Please design the lengthwise member that ties a row of road wheels to a track housing.

Datum is the first of five stations, spaced 184 mm apart. At every station a 30 mm wide steel cross member lies on top of your piece, and a steel block 20 mm wide and 30 mm long sits under it. Both are welded on. The faces they need are 30 mm apart in height.

Wheel discs run on both sides and leave a slot 50 mm wide. Nothing limits the length within 60 mm beyond the end stations.

If one wheel climbs a stone, 1,900 N can act midway between two stations. Assume your piece carries it alone. It works in mud and is washed down. Two per machine, 80 a year.

The member is a short-span beam with flat seats above and below. A 30 × 30 × 2 mm square tube in S235 gives both seats at the right height, welds to its neighbours and needs only sawing.

For the worst load I treat one bay as simply supported: 1,900 N × 184 mm / 4 = 87 N m. With its rounded corners the tube's section modulus is 1.86 cm³, so it sees 47 MPa, well below the 235 MPa yield. Solid bar would add weight for nothing.

In the 50 mm slot it leaves 10 mm to the wheel discs on each side.

The length is 786 mm: four bays of 184 mm plus 25 mm beyond each end station. The end cross members reach 15 mm past their centres, so 10 mm of tube remains for the weld around them.

The part in CadQuery (millimetres):

```python
"""Bogie spine, drawn along z from one sawn end. The first station, the datum, lies at z = 25."""

import cadquery as cq

TAB_PITCH = 184
TABS = [-417 + i * TAB_PITCH for i in range(5)]
BEAM = 30
BEAM_WALL = 2
BEAM_OVER = 25
TUBE_R = 3


def tube(w, h, wall, length):
    """A rectangular tube along z."""
    outer = cq.Workplane("XY").rect(w, h).extrude(length).edges("|Z").fillet(TUBE_R)
    bore = (
        cq.Workplane("XY")
        .rect(w - 2 * wall, h - 2 * wall)
        .extrude(length)
        .edges("|Z")
        .fillet(TUBE_R - wall)
    )
    return outer.cut(bore)


SPINE_L = TABS[-1] - TABS[0] + 2 * BEAM_OVER

result = tube(BEAM, BEAM, BEAM_WALL, SPINE_L)
```
